Please take on the output shaft of a 10 g servo: 0.333 N m at stall, 33 N sideways from the arm. z counts from the servo's base.

Bearings: a 5.00 mm bushing, z = 17.5 to 20, entered from below, and a 3.00 mm hole in a 4.3 mm boss, z = 7.3 to 10.2. The driving pinion has nine teeth, module 0.3, 20 degrees, shifted out 0.4 module, tip radius 1.74 mm, 4.95 mm away, 161 degrees round from where the stop lug points at mid-swing, z = 10.75 to 16.8. Below z = 13.25 a gear reaches within 2.53 mm of the axis on that side. Backlash: 0.012 mm.

The arm has 25 splines, 5 mm, from z = 21, and an M2.5 screw. A sensor shaft, 1.4 mm with a flat (1.05 across), rises to z = 9.7 and must turn without play. Case stops, up to z = 12.6 and from radius 1.95 mm outward, must end the swing at ±75 degrees. Build rate: 20,000 yearly.

At stall the teeth carry 0.333 / 0.0036 = 93 N. On a 3 mm face that is about 410 MPa at the root, with a form factor of 0.25 because the wheel is shifted in by 0.4 module, so the part is case-hardened 16MnCr5.

Spline, stop lug and sensor socket would be slow to cut, so the blank is metal injection moulded. Turning, tapping and hobbing follow, and the two bearing surfaces are ground. The thread stays unhardened.

The wheel has 24 teeth. The shoulder above it and the lug below both end inside the tooth roots, so the hob runs clear. The lug reaches down to z = 10.5 and meets the stops.

The spline is 4.94 mm across and so passes through the bushing. The 4.2 mm neck below it sees only 26 MPa in torsion at stall.

Three ribs at the socket's far end bite into the sensor's shaft and take out the play. The screw's hole is drilled on to 12 mm deep, which saves about 0.2 g.

The part in FreeCAD (millimetres):

```python
"""Output gear."""

import math
import FreeCAD as App
import Part
from FreeCAD import Vector

RIB_D, RIB_GRIP = 0.6, 0.04  # ribs round the potentiometer's shaft, deep enough to grip over the mould's tolerance
POT_SHAFT_D = 1.4
POT_SHAFT_AF = 1.05
BUSH_BORE = 5.0
BUSH_Z = 17.5
BUSH_PLAY = 0.015
FOOT_PLAY = 0.01
END_PLAY = 0.1
SPLINE_TEETH, SPLINE_D, SPLINE_ROOT_D = 25, 4.94, 4.55
SPLINE_Z, SHAFT_TOP, SPLINE_CHAMFER = 21.0, 24.3, 0.2
NECK_D, JOURNAL_TOP = 4.2, 20.3
ARM_THREAD_D = 2.5
ARM_MOUTH_D = 2.7
ARM_THREAD_L, TAP_DRILL_D, TAP_DRILL_L = 4.5, 2.05, 12.0
SHOULDER_D = 5.9
STEM_D = 3.6
FOOT_D = 3.0
FOOT_Z = 7.5
FOOT_TOP = 10.2
SOCKET_TOP, SOCKET_PLAY, SOCKET_RIB_Y, SOCKET_RIB_L, SOCKET_MOUTH_D = 9.9, 0.04, 0.35, 1.2, 1.7  # keys the potentiometer's shaft
LUG_R, LUG_W, LUG_Z = 3.05, 1.2, 10.5  # ends under the wheel's roots, clear of the hob
MODULE, PINION, WHEEL, WHEEL_Z, WHEEL_FACE, BACKLASH = 0.3, 9, 24, 13.7, 3.0, 0.012
PRESSURE_ANGLE, SHIFT = 20, 0.4  # pinions shifted out, wheels in; the backlash comes off the wheels
PINION_ADDENDUM, TIP_ROOM, ROOT_ROUND = 0.9, 0.25, 0.55  # in modules: short enough for a tip land of 0.4, under the other gear's tips, least height of the round root


def polar(distance, angle, z):
    return Vector(distance * math.cos(math.radians(angle)), distance * math.sin(math.radians(angle)), z)


def arc(a, b, c):
    return Part.Arc(a, b, c).toShape()


def prism(edges, height):
    return Part.Face(Part.Wire(edges)).extrude(Vector(0, 0, height))


def post(at, d, z0, z1):
    """An upright round boss or hole."""
    return Part.makeCylinder(d / 2, z1 - z0, Vector(*at, z0))


def gear_teeth():
    """The wheel with involute teeth, with round roots and a tooth on +x."""
    angle = math.radians(PRESSURE_ANGLE)
    base_r = MODULE * WHEEL / 2 * math.cos(angle)
    top_r = MODULE * (WHEEL / 2 + 1 - SHIFT)
    pinion_tip_r = MODULE * (PINION / 2 + PINION_ADDENDUM + SHIFT)
    root_r = MODULE * (PINION + WHEEL) / 2 - pinion_tip_r - MODULE * TIP_ROOM
    foot_r = max(base_r, root_r + MODULE * ROOT_ROUND)
    flank = [foot_r + (top_r - foot_r) * f for f in (0, 0.05, 0.2, 0.45, 0.7, 1)]

    def involute(a):
        return math.tan(a) - a

    def half(r):
        return math.degrees((math.pi / 2 - 2 * SHIFT * math.tan(angle) - BACKLASH / MODULE) / WHEEL
                            + involute(angle) - involute(math.acos(min(base_r / r, 1))))

    def at(r, a):
        return polar(r, a, WHEEL_Z)

    def flank_edge(mid, side):
        curve = Part.BSplineCurve()
        curve.interpolate([at(r, mid + side * half(r)) for r in flank])
        return curve.toShape()

    edges = []
    step = 360 / WHEEL
    for k in range(WHEEL):
        mid = k * step
        edges += [
            flank_edge(mid, -1),
            arc(at(top_r, mid - half(top_r)), at(top_r, mid), at(top_r, mid + half(top_r))),
            flank_edge(mid, 1),
            arc(at(foot_r, mid + half(foot_r)), at(root_r, mid + step / 2), at(foot_r, mid + step - half(foot_r))),
        ]
    return prism(edges, WHEEL_FACE)


def flatted(grow, z0, z1):
    """The potentiometer shaft's section, grown all round."""
    r, across = POT_SHAFT_D / 2 + grow, POT_SHAFT_AF + 2 * grow
    x = r - across
    y = math.sqrt(r ** 2 - x ** 2)
    low, high = Vector(x, -y, z0), Vector(x, y, z0)
    return prism([arc(low, Vector(r, 0, z0), high), Part.LineSegment(high, low).toShape()], z1 - z0)


def spline_teeth():
    step = 360 / SPLINE_TEETH
    edges = []
    for k in range(SPLINE_TEETH):
        edges.append(arc(*[polar(d / 2, (k + f) * step, SPLINE_Z)
                           for d, f in ((SPLINE_ROOT_D, -0.5), (SPLINE_D, 0), (SPLINE_ROOT_D, 0.5))]))
    return prism(edges, SHAFT_TOP - SPLINE_Z)


def pot_socket():
    """The socket: at its far end three ribs bite into the brass shaft, two of them at the ends of its flat."""
    reach = RIB_D / 2 - RIB_GRIP
    places = [(POT_SHAFT_D / 2 + reach, 0)]
    places += [(POT_SHAFT_D / 2 - POT_SHAFT_AF - reach, side * SOCKET_RIB_Y) for side in (-1, 1)]
    ribs = [post(at, RIB_D, SOCKET_TOP - SOCKET_RIB_L, SOCKET_TOP) for at in places]
    return flatted(SOCKET_PLAY, FOOT_Z, SOCKET_TOP).cut(ribs)


def make_output_blank():
    """The output gear before its neck is turned."""
    lug_l = math.sqrt(LUG_R ** 2 - LUG_W ** 2 / 4)
    gear = gear_teeth().multiFuse([
        post((0, 0), SHOULDER_D, WHEEL_Z + WHEEL_FACE, BUSH_Z - END_PLAY),
        post((0, 0), BUSH_BORE - BUSH_PLAY, WHEEL_Z, SPLINE_Z),
        spline_teeth(),
        post((0, 0), STEM_D, FOOT_TOP + END_PLAY, WHEEL_Z),
        post((0, 0), FOOT_D - FOOT_PLAY, FOOT_Z, WHEEL_Z),
        Part.makeBox(lug_l, LUG_W, WHEEL_Z - LUG_Z, Vector(0, -LUG_W / 2, LUG_Z)),
    ]).removeSplitter()
    mouth = Part.makeCone(SOCKET_MOUTH_D / 2, SOCKET_MOUTH_D / 2 - RIB_D, RIB_D, Vector(0, 0, FOOT_Z))
    return gear.cut(pot_socket()).cut(mouth)


def turned(*points):
    """A ring or hole from its (radius, height) profile."""
    corners = [Vector(x, 0, z) for x, z in points]
    face = Part.Face(Part.makePolygon(corners + corners[:1]))
    return face.revolve(Vector(0, 0, 0), Vector(0, 0, 1), 360)


blank = make_output_blank()
r, edge = BUSH_BORE / 2, SPLINE_CHAMFER
point = TAP_DRILL_D / 2 / math.tan(math.radians(70))
# Neck under the spline, chamfered on both sides
neck = turned((NECK_D / 2, JOURNAL_TOP), (r - edge, JOURNAL_TOP), (r, JOURNAL_TOP - edge), (r, SPLINE_Z + edge), (r - edge, SPLINE_Z), (NECK_D / 2, SPLINE_Z))
# Lead-in of the spline
spline_lead = turned((SPLINE_D / 2 - edge, SHAFT_TOP), (SPLINE_D / 2 + edge, SHAFT_TOP - 2 * edge), (SPLINE_D / 2 + edge, SHAFT_TOP))
# Lead-in of the foot
foot_lead = turned((FOOT_D / 2 - edge, FOOT_Z), (FOOT_D / 2 + edge, FOOT_Z), (FOOT_D / 2 + edge, FOOT_Z + 2 * edge))
# Tapped hole for the arm's screw, drilled on to lighten the shaft
hole = turned((0, SHAFT_TOP), (0, SHAFT_TOP - TAP_DRILL_L - point), (TAP_DRILL_D / 2, SHAFT_TOP - TAP_DRILL_L), (TAP_DRILL_D / 2, SHAFT_TOP - ARM_THREAD_L),
              (ARM_THREAD_D / 2, SHAFT_TOP - ARM_THREAD_L), (ARM_THREAD_D / 2, SHAFT_TOP - (ARM_MOUTH_D - ARM_THREAD_D) / 2), (ARM_MOUTH_D / 2, SHAFT_TOP))

result = blank.cut([neck, spline_lead, foot_lead, hole]).removeSplitter()
Part.show(result)
```
